Upper deck of a hexacopter's hub, 50 a year. Millimetres from hub centre, x towards the tail; screws are M3.

- Arm clamps: arms every 60° from 30°; screw pairs 33 apart at radii 80 and 180.
- Spacers: at 0°, 60° and on, 172 out, 50 to each side.
- Legs: screws 26x16 about (±95, ±98.4); 2.6 kN in the plate's plane.
- Cover posts: radius 173 about (-15, 0) at 0, 75, 120, 165, 195, 240, 285°.
- Battery, 120 wide: 75 N; 20 mm straps at x ±35; cradle screws (±100, ±14), these 2.9 mm tapping.
- Power socket 14x32 at (-142, -39), screws 41 apart.
- Antenna bracket screws (-168, ±8).
- Controller dampers: 6 mm necks, 1.5 mm long, 84x36 about (0, 98); 14 mm cable grommet (66, 98).
- A 98 mm circuit board lifts out through the centre.
- Propellers sweep outside radius 318.

The plate ties many fixings together in one plane, so I cut it flat from 6061-T6 by laser. All its features are then one outline with holes, and a change costs no tooling.

The dampers button into 1.5 mm sheet, so it is 1.52 mm thick. A leg's 2.6 kN spreads over four screws: 650 / (3 × 1.52) = 143 MPa of bearing pressure, below the yield of 240.

The outline runs just outside the fixings, about 434 x 384 mm, with a short wing over each diagonal arm. The wings end near radius 240, well inside the propellers.

The central opening is 102 mm, which leaves the board 2 mm all round. Four slots of 25 x 4 mm pass the battery straps beside the pack. Windows between the clamps, in the wings and in the free bays, together with the opening, take out about 120 g. Their 6 mm corners avoid sharp notches. Screw holes are 3.4 mm, so that fixings on several neighbours can find their places. The four cradle holes are 3.4 mm too: their 2.9 mm tapping screws pass through the plate from below and cut their thread in the cradles.

The laser leaves every edge sharp, and that would chafe the battery straps, the silicone dampers and any lead or hand that passes. So after cutting, all edges but those of the screw holes are broken by 0.3 mm on both faces, which leaves 0.92 mm of straight wall between. The screw holes keep their full 1.52 mm, on which the legs' screws bear.

The model, in CadQuery:

```python
"""Top plate."""

from math import cos, radians, sin
import cadquery as cq

THIN = 1.52
M3_CLEAR = 3.4
EDGE_BREAK = 0.3  # on both faces, after cutting
ARMS = 6
ARM_ANGLES = [30 + 360 / ARMS * k for k in range(ARMS)]
BAY_ANGLES = [angle + 180 / ARMS for angle in ARM_ANGLES]  # the bays between the arms
CLAMP_BOLTS = 33
ROOT_RADIUS, ROOT_SPAN = 130, 100
HUB_Z = 495
HUB_NOSE, HUB_SIDE, HUB_CORNER = (205, 60), (45, 192), 12
WING_RADIUS, WING_W = 240, 40
ARM_WINDOW, WING_WINDOW, WING_WINDOW_AT = (70, 28), (32, 20), 212
BAY_WINDOW, TAIL_WINDOW, BAY_WINDOW_AT = (50, 22), (36, 50), 125
RIM_WINDOW = (24, 64)
RIM_WINDOW_AT = 152
TOP_OPENING = 102
WINDOW_CORNER = 6
STANDOFF_AT = (172, 50)
TRACK, STRUT_SPACING, SPLAY = 510, 190, 18
FOAM_D = 26
SOCKET_SCREWS = (26, 16)
STRAP_SLOT = 4
DOME_X = -15
LATCH_ANGLES, PEG_ANGLES, POCKET_AT = [0, 165, 195], [75, 120, 240, 285], 173
ANTENNA_X = -186
BRACKET_SCREWS = (18, 16)
BATTERY = (190, 120, 50)
CRADLE_PLAY = 0.5
CRADLE_BOSS_D = 8
CRADLE_SCREWS = 28
BATTERY_STRAP_W, BATTERY_STRAP_SPACING = 20, 70
POWER_SHROUD = (14, 32, 10)  # 8 mm contacts
POWER_SCREWS = 41
BATTERY_SOCKET_AT = (-142, -39)
CONTROLLER_Y = 98
DAMPERS = (84, 36)
DAMPER_HOLE = 6
HARNESS_AT, HARNESS_HOLE = (66, 98), 14
STRUT_REACH = (HUB_Z - FOAM_D / 2) / cos(radians(SPLAY))
SOCKET_Y = TRACK / 2 - STRUT_REACH * sin(radians(SPLAY))
POCKET_ANGLES = LATCH_ANGLES + PEG_ANGLES
CRADLE_STOP = BATTERY[0] / 2 + CRADLE_PLAY
SIDES = (1, -1)


def turned(x, y, angle):
    """The point x, y turned about the origin."""
    c, s = cos(radians(angle)), sin(radians(angle))
    return x * c - y * s, x * s + y * c


def grid(width, depth, x=0, y=0):
    """The four corners of a rectangle about x, y."""
    return [(x + i * width / 2, y + j * depth / 2) for j in SIDES for i in SIDES]


def window(width, depth, x, y=0, angle=0, corner=WINDOW_CORNER):
    """A cutter for a rounded window at x, y, turned about the origin."""
    blank = cq.Workplane("XY").rect(width, depth).extrude(THIN).edges("|Z").fillet(corner)
    return blank.translate((x, y, 0)).rotate((0, 0, 0), (0, 0, 1), angle)


def holes(spots, diameter):
    """Cutters for round holes."""
    return cq.Workplane("XY").pushPoints(spots).circle(diameter / 2).extrude(THIN)


BOLTS_DOWN, BOLTS_UP = ([turned(ROOT_RADIUS - side * ROOT_SPAN / 2, hand * side * CLAMP_BOLTS / 2, angle) for angle in ARM_ANGLES for side in SIDES] for hand in SIDES)
ROOT_BOLTS = BOLTS_DOWN + BOLTS_UP
STANDOFFS = [turned(STANDOFF_AT[0], side * STANDOFF_AT[1], angle) for angle in BAY_ANGLES for side in SIDES]
POCKETS = [turned(POCKET_AT, 0, angle) for angle in POCKET_ANGLES]
POSTS = [(DOME_X + x, y) for x, y in POCKETS]
STRUT_TOPS = grid(STRUT_SPACING, 2 * SOCKET_Y)
SOCKET_BOLTS = [spot for x, y in STRUT_TOPS for spot in grid(*SOCKET_SCREWS, x, y)]
CRADLE_BOSSES = grid(2 * (CRADLE_STOP + CRADLE_PLAY) + CRADLE_BOSS_D, CRADLE_SCREWS)
BRACKET_BOLTS = [(ANTENNA_X + BRACKET_SCREWS[0], side * BRACKET_SCREWS[1] / 2) for side in SIDES]
BATTERY_SOCKET_SCREWS = [(BATTERY_SOCKET_AT[0], BATTERY_SOCKET_AT[1] + side * POWER_SCREWS / 2) for side in SIDES]

# The plate's outline
quarter = [HUB_NOSE, *(turned(WING_RADIUS, -side * WING_W / 2, ARM_ANGLES[0]) for side in SIDES), HUB_SIDE]
half = quarter + [(-x, y) for x, y in reversed(quarter)]
plate = (
    cq.Workplane("XY")
    .polyline(half + [(-x, -y) for x, y in half])
    .close()
    .extrude(THIN)
    .edges("|Z")
    .fillet(HUB_CORNER)
)

# Windows along the arms, in the bays and at the rim
for angle in ARM_ANGLES:
    plate = plate.cut(window(*ARM_WINDOW, ROOT_RADIUS, angle=angle))
    if angle % 90:
        plate = plate.cut(window(*WING_WINDOW, WING_WINDOW_AT, angle=angle))
for angle in BAY_ANGLES[3:5]:
    plate = plate.cut(window(*BAY_WINDOW, BAY_WINDOW_AT, angle=angle))
for angle in BAY_ANGLES[:2]:
    plate = plate.cut(window(*RIM_WINDOW, RIM_WINDOW_AT, angle=angle))
plate = plate.cut(window(*TAIL_WINDOW, BAY_WINDOW_AT))

# Openings for the battery, its straps and socket, the dampers and the harness
strap_slots = (
    cq.Workplane("XY")
    .pushPoints(grid(BATTERY_STRAP_SPACING, BATTERY[1] + STRAP_SLOT - 1))
    .slot2D(BATTERY_STRAP_W + STRAP_SLOT + 1, STRAP_SLOT)
    .extrude(THIN)
)
plate = (
    plate.cut(holes([(0, 0)], TOP_OPENING))
    .cut(strap_slots)
    .cut(window(POWER_SHROUD[0] + 0.6, POWER_SHROUD[1] + 0.6, *BATTERY_SOCKET_AT, corner=1))
    .cut(holes(grid(*DAMPERS, 0, CONTROLLER_Y), DAMPER_HOLE))
    .cut(holes([HARNESS_AT], HARNESS_HOLE))
)

# Straps, dampers, leads and hands meet these edges. The screw holes, cut afterwards, stay whole for bearing
plate = plate.faces("|Z").edges().chamfer(EDGE_BREAK)
plate = plate.cut(holes(ROOT_BOLTS + STANDOFFS + SOCKET_BOLTS, M3_CLEAR))
plate = plate.cut(holes(POSTS + BRACKET_BOLTS + BATTERY_SOCKET_SCREWS + CRADLE_BOSSES, M3_CLEAR))

result = plate
```
